- Fixed strip of ceiling over the rear doorway of a pass box's clean chamber. A UV-C lamp shines down through it.
- Datum: chamber's middle, inner face of the rear door frame, ceiling face.
- The chamber walls are 445 mm apart. A flat deck lies 1.2 above the ceiling face.
- Forward of it hangs a removable perforated ceiling, whose edge is 56.8 from the door frame. Its sides curve down into the walls at 20 inside radius and end 25 below the deck.
- The deck has a lamp opening of 326 x 40 with 3 mm corners, centred 27.9 from the frame. Tube and holders together are 311 long and 18 wide, and the tube is changed from below.
- No load beyond a wiping hand.
- Daily 70% isopropyl alcohol, timed UV-C, clean air at 15 to 30 °C.
- Quantity: 600 a year.

Above the doorway the ceiling must look and clean like the rest, so this strip repeats the removable ceiling's shape: flat in the middle, with a cove of 20 inside radius at each side and legs that end 25 below the deck. A cloth follows the cove, where a square corner would hold dirt.

It is 1.2 mm 304, which stands both alcohol and UV-C. The blank is laser cut, the coves are rolled, and the surface is polished and passivated.

The strip is 55.8 deep. It touches the door frame at the back and leaves 1 mm to the perforated ceiling, so that one can be taken down without scraping.

The lamp's mouth matches the deck's opening, 326 x 40 with 3 mm corners, so no edge shades the tube or catches it when it is changed. The holders have 7.5 to spare at each end. A bridge of 7.9 remains in front of the mouth and behind it, and welding to the deck supports these narrow bridges.

CAD program (FreeCAD, mm):

```python
"""Rear ceiling end.

The origin is the middle of the strip's upper face, which lies against the deck:
the ceiling face is at z = -1.2, and the door frame's inner face at y = 27.9.
"""

import FreeCAD as App
import Part
from FreeCAD import Vector

DEPTH = 650
T = 1.2  # sheet thickness
RECESS = 35
FRAME_Y = DEPTH / 2 - RECESS
INNER_D = 2 * (FRAME_Y - T)
PLATE_R = 3
CHAMBER_W = 445
CEILING_COVE, COVE_LEG = 20, 25
DIFFUSER_D = 464
CEILING_END_D = (INNER_D - DIFFUSER_D) / 2 - 1
TROUGH_MOUTH = (326, 40)


def coved_block(w, h, r):
    """Block with its top on z = 0 and its left and right upper edges rounded."""
    block = Part.makeBox(w, CEILING_END_D, h, Vector(-w / 2, -CEILING_END_D / 2, -h))
    edges = [
        e for e in block.Edges
        if abs(e.CenterOfMass.z) < 1e-6 and abs(abs(e.CenterOfMass.x) - w / 2) < 1e-6
    ]
    return block.makeFillet(r, edges)


def ceiling_strip():
    """Fixed strip of the coved ceiling over each doorway."""
    outside = coved_block(CHAMBER_W, COVE_LEG, CEILING_COVE + T)
    inside = coved_block(CHAMBER_W - 2 * T, COVE_LEG - T, CEILING_COVE)
    return outside.cut(inside.translated(Vector(0, 0, -T)))


mouth_w, mouth_d = TROUGH_MOUTH
mouth = Part.makeBox(mouth_w, mouth_d, 3 * T, Vector(-mouth_w / 2, -mouth_d / 2, -2 * T))
mouth = mouth.makeFillet(PLATE_R, [e for e in mouth.Edges if e.BoundBox.ZLength > T])

result = ceiling_strip().cut(mouth)
Part.show(result)
```
